- 2,400 a year: a stand-off that carries one end of a copper neutral bar inside an earthed steel box.
- Datum: the inside of the box's back, midway between two M5 studs. The studs are 40 mm apart, across the bar, and stand 10.5 mm high.
- The bar is 20 mm wide and 15 thick, with its underside 20 mm above the back. An M6 bolt comes down through it on the datum's axis and reaches 8.4 mm below its underside.
- The bar's other stand-off is 202 mm away.
- Load: the supply lug's M8 bolt is tightened on the bar, taken as 15 N m. That puts 15 / 0.202 = 74 N sideways on each stand-off.
- Insulation from bar and bolt to earthed metal: at least 5.5 mm through air and 6.3 over surfaces.
- Free room across the bar: 36 mm either side of the axis.
- The bar may carry 250 A, in a closed box in a dry room.

The bolt must hold firmly in a part that insulates, so I mould BMC, a glass-filled polyester, round a brass M6 insert. BMC is a thermoset and won't soften under a warm bar.

The post is 18 mm across and 20 high. The insert is closed and 12 mm long, so the bolt ends inside it. Below it come 4 mm of solid BMC and a hollow 4 mm deep, which avoids a thick lump at the base.

The foot is 56 x 28 mm and 4 mm thick. A washer and nut add 5.7 mm, which makes 9.7 of the studs' 10.5 mm. The nuts sit beside the bar, with more than 11 mm of air to it, and the path down the post and over the foot is longer still.

At the root, 74 N x 16 mm over about 500 mm³ is 2.4 MPa, a small load for BMC. Four gussets, 3 mm thick, lead it into the foot. Outer walls have 1 degree of draft.

CAD program (CadQuery, mm):

```python
"""Neutral insulator. Hollow post with four gussets, moulded round a brass insert. Origin: on the box's back."""

import math
import cadquery as cq

DRAFT, PIN_DRAFT = 1, 0.5  # on moulded walls; on core pins
CORED_HOLE = 5.8  # for M5
INSULATOR_D, INSULATOR_H, INSULATOR_WALL, GUSSET_T, GUSSET_SPAN = 18, 20, 4, 3, 27
INSULATOR_FOOT, INSULATOR_SCREW_PITCH = (56, 28), 40
INSERT = {4: (6, 11, 9.5), 6: (10, 12, 10.5)}  # closed, moulded in: outside, long, thread


def cored(d, length):
    """Radii at the root and the tip of a core pin, and its length; d is the diameter at the tip."""
    return d / 2 + length * math.tan(math.radians(PIN_DRAFT)), d / 2, length


def make_insert(d):
    """Knurled, with a neck that the plastic fills. Origin: its open face."""
    outside, length, _ = INSERT[d]
    neck = (
        cq.Workplane("XY", origin=(0, 0, -length / 2))
        .circle(outside)
        .circle(outside / 2 - 0.4)
        .extrude(1, both=True)
    )
    return cq.Workplane("XY").circle(outside / 2).extrude(-length).cut(neck)


brass, wall = make_insert(6), INSULATOR_WALL

gussets = cq.Workplane("XY")
for angle in (45, 135):
    gussets = gussets.union(
        cq.Workplane("XY")
        .transformed(rotate=(0, 0, angle))
        .rect(GUSSET_SPAN + wall, GUSSET_T)
        .extrude(INSULATOR_H - wall, taper=DRAFT)
    )
envelope = cq.Solid.makeCone(GUSSET_SPAN / 2, INSULATOR_D / 2, INSULATOR_H)
gussets = gussets.intersect(cq.Workplane(obj=envelope))

post = (
    cq.Workplane("XY")
    .circle(INSULATOR_D / 2)
    .extrude(INSULATOR_H, taper=DRAFT)
)
insulator = gussets.union(post).faces(">Z").edges().fillet(1)

foot_length, foot_width = INSULATOR_FOOT
foot = (
    cq.Workplane("XY")
    .placeSketch(cq.Sketch().rect(foot_width, foot_length).vertices().fillet(10))
    .extrude(wall, taper=DRAFT)
)
reach = GUSSET_SPAN / 2 - 0.5  # round the post and gussets, inside the foot's outline
insulator = (
    insulator.union(foot)
    .edges(
        cq.selectors.BoxSelector(
            (-reach, -reach, wall - 0.1), (reach, reach, wall + 0.1), boundingbox=True
        )
    )
    .fillet(1)
)

hollow = (
    cq.Workplane("XY")
    .circle(INSULATOR_D / 2 - wall)
    .extrude(INSULATOR_H - INSERT[6][1] - wall, taper=DRAFT)
    .faces(">Z")
    .edges()
    .fillet(1.5)
)
pin = cq.Solid.makeCone(*cored(CORED_HOLE, wall))
screw_holes = (
    cq.Workplane("XY")
    .pushPoints([(0, -INSULATOR_SCREW_PITCH / 2), (0, INSULATOR_SCREW_PITCH / 2)])
    .eachpoint(lambda loc: pin.moved(loc))
)

result = (
    insulator.cut(hollow)
    .cut(brass.translate((0, 0, INSULATOR_H)))
    .cut(screw_holes)
)
```
